- Job: the recessed body of a folding T-handle latch on a vehicle door. It carries the rest of the latch.
- Datum: spindle axis and the flange's front face; "up" is toward the door frame.
- Door: four M5 bolts, 98.4 mm wide x 84 mm high, centred 11.7 mm below the axis. Flat area 160 x 160 mm, same centre.
- Spindle bearing: 16 mm spigot on the axis, seated on a floor 18 mm deep.
- Folded handle: 82 mm crossbar, centred 32.8 mm below the axis, from face level to 11.5 mm deep. Fingers must get round it.
- Bracket behind the floor: two 4 mm rivets, 30 mm either side, 37 mm below the axis, each pulling up to 800 N.
- Lock: 16 mm barrel, 13.5 mm across two side flats, 62 mm below the axis.
- Outdoors, with road dirt. Coated before assembly; no welding.
- 50,000 a year.

The volume and the deep pocket point to a drawn sheet pan. I choose DC01, phosphated and powder coated, and 2 mm thick because the floor takes the bracket's pull beside two small rivets.

The recess floor is 84 x 65 mm. Its walls lean out by 8 degrees, which helps the draw and leaves about 2 mm at each end of the crossbar. Below the bar some 10 mm stays free for fingertips. Radii are 3 mm at the floor and 4.5 mm at the lip. That is too tight for a single draw: the die's edge, behind the lip, would have only 4.5 - 2 = 2.5 mm, and 2 mm sheet wants about 8 mm there and on the punch, or it tears. So the pan is drawn first over 8 mm radii and a little too deep, and a second stroke strikes it to size.

The flange is 121 x 123 mm. It is five-sided, since below the bolts only the lock needs metal.

All holes are pierced after drawing, so that they stay round and in place, and they allow for the coat: 5.5 mm for the bolts, 16.3 mm for the bearing, 4.2 mm for the rivets, and 16.3 mm with flats 13.8 mm apart for the lock. Those flats keep the barrel from turning.

The model, in FreeCAD:

```python
"""Pan."""

import math
import FreeCAD as App
import Part
from FreeCAD import Vector

PAN_T = 2  # its floor carries the bracket's pull
PAN_DEPTH = 20
FLANGE_W = 121
FLANGE_BACK = 40  # the straight end
FLANGE_APEX = -85  # where the two slanted edges would meet
FLANGE_SLANT = 26.5
FLANGE_R = 15
HOLE_D = 5.5  # passes an M5 bolt when coated
HOLE_PITCH = (98.4, 84)
RECESS_Y = -11.7  # middle of the recess and of the hole pattern
RECESS_FLOOR = (84, 65)
RECESS_CORNER = 6
RECESS_DRAFT = 8
FLOOR_R = 3
LIP_R = 4.5
FLOOR_Z = PAN_T - PAN_DEPTH
RIVET_HOLE = 4.2
RIVET_X = 30
RIVET_Y = -37
HUB_D = 16
HUB_HOLE = HUB_D + 0.3  # in the pan, before coating
LOCK_Y = -62
LOCK_D = 16
LOCK_FLATS = 13.5
LOCK_PLAY = 0.3
RIVETS = [(-RIVET_X, RIVET_Y), (RIVET_X, RIVET_Y)]
HOLES = [(i * HOLE_PITCH[0] / 2, RECESS_Y + j * HOLE_PITCH[1] / 2) for i in (-1, 1) for j in (-1, 1)]


def both_sides(corners):
    """The whole outline from its right half, as corners (x, y)."""
    return corners + [(-x, y) for x, y in reversed(corners) if x]


def prism(points, direction):
    """A solid from its flat outline, pushed along direction."""
    return Part.Face(Part.makePolygon(points + points[:1])).extrude(direction)


def bar(d, x, y):
    """A round bar through the whole height."""
    return Part.makeCylinder(d / 2, 4 * PAN_DEPTH, Vector(x, y, -2 * PAN_DEPTH))


def double_d(d, flats):
    """A bar whose section is a circle with two flats that face x."""
    slab = Part.makeBox(flats, 2 * d, 4 * PAN_DEPTH, Vector(-flats / 2, -d, -2 * PAN_DEPTH))
    return bar(d, 0, 0).common(slab)


def flange_corners():
    side = FLANGE_W / 2
    return both_sides([
        (0, FLANGE_APEX),
        (side, FLANGE_APEX + side * math.tan(math.radians(FLANGE_SLANT))),
        (side, FLANGE_BACK),
    ])


def recess_edges(shape, z):
    """The edges of the recess that lie at height z."""
    centres = [(edge, edge.CenterOfMass) for edge in shape.Edges]
    return [
        edge for edge, c in centres
        if abs(c.z - z) < 0.1 and max(abs(c.x), abs(c.y)) < FLANGE_W / 2
    ]


def pan_form(skin):
    """All that lies above the pan's face (skin 0) or above its back (skin PAN_T)."""
    grow = skin * math.tan(math.radians(45 - RECESS_DRAFT / 2))
    bottom, top = FLOOR_Z - skin, -skin
    # the corners are cones about upright axes at (+-x, +-y)
    x = RECESS_FLOOR[0] / 2 - RECESS_CORNER
    y = RECESS_FLOOR[1] / 2 - RECESS_CORNER
    r1 = RECESS_CORNER + grow
    r2 = r1 - FLOOR_Z * math.tan(math.radians(RECESS_DRAFT))
    along_y = prism(
        [
            Vector(-x - r1, -y, bottom),
            Vector(x + r1, -y, bottom),
            Vector(x + r2, -y, top),
            Vector(-x - r2, -y, top),
        ],
        Vector(0, 2 * y, 0),
    )
    along_x = prism(
        [
            Vector(-x, -y - r1, bottom),
            Vector(-x, y + r1, bottom),
            Vector(-x, y + r2, top),
            Vector(-x, -y - r2, top),
        ],
        Vector(2 * x, 0, 0),
    )
    corners = []
    for i, (cx, cy) in enumerate([(x, y), (-x, y), (-x, -y), (x, -y)]):
        centre = Vector(cx, cy, bottom)
        cone = Part.makeCone(r1, r2, -FLOOR_Z, centre, Vector(0, 0, 1), 90)
        cone.rotate(centre, Vector(0, 0, 1), 90 * i)
        corners.append(cone)
    above = Part.makeBox(
        1.6 * FLANGE_W, 1.6 * FLANGE_W, 20 + skin, Vector(-0.8 * FLANGE_W, -0.8 * FLANGE_W, -skin)
    )
    form = along_y.multiFuse([along_x] + corners + [above]).removeSplitter()
    form = form.makeFillet(LIP_R - skin, recess_edges(form, top))
    form = form.makeFillet(FLOOR_R + skin, recess_edges(form, bottom))
    return form.translated(Vector(0, RECESS_Y, 0))


back, front = pan_form(PAN_T), pan_form(0)
flange = prism(
    [Vector(x, y, -2 * PAN_DEPTH) for x, y in flange_corners()],
    Vector(0, 0, 4 * PAN_DEPTH),
)
flange = flange.makeFillet(FLANGE_R, [edge for edge in flange.Edges if edge.BoundBox.ZLength > PAN_DEPTH])
cutters = [bar(HOLE_D, x, y) for x, y in HOLES]
cutters += [bar(RIVET_HOLE, x, y) for x, y in RIVETS]
cutters.append(bar(HUB_HOLE, 0, 0))
cutters.append(double_d(LOCK_D + LOCK_PLAY, LOCK_FLATS + LOCK_PLAY).translated(Vector(0, LOCK_Y, 0)))
for cutter in cutters:
    flange = flange.cut(cutter)
pan = back.cut(front).common(flange)

result = pan
Part.show(result)
```
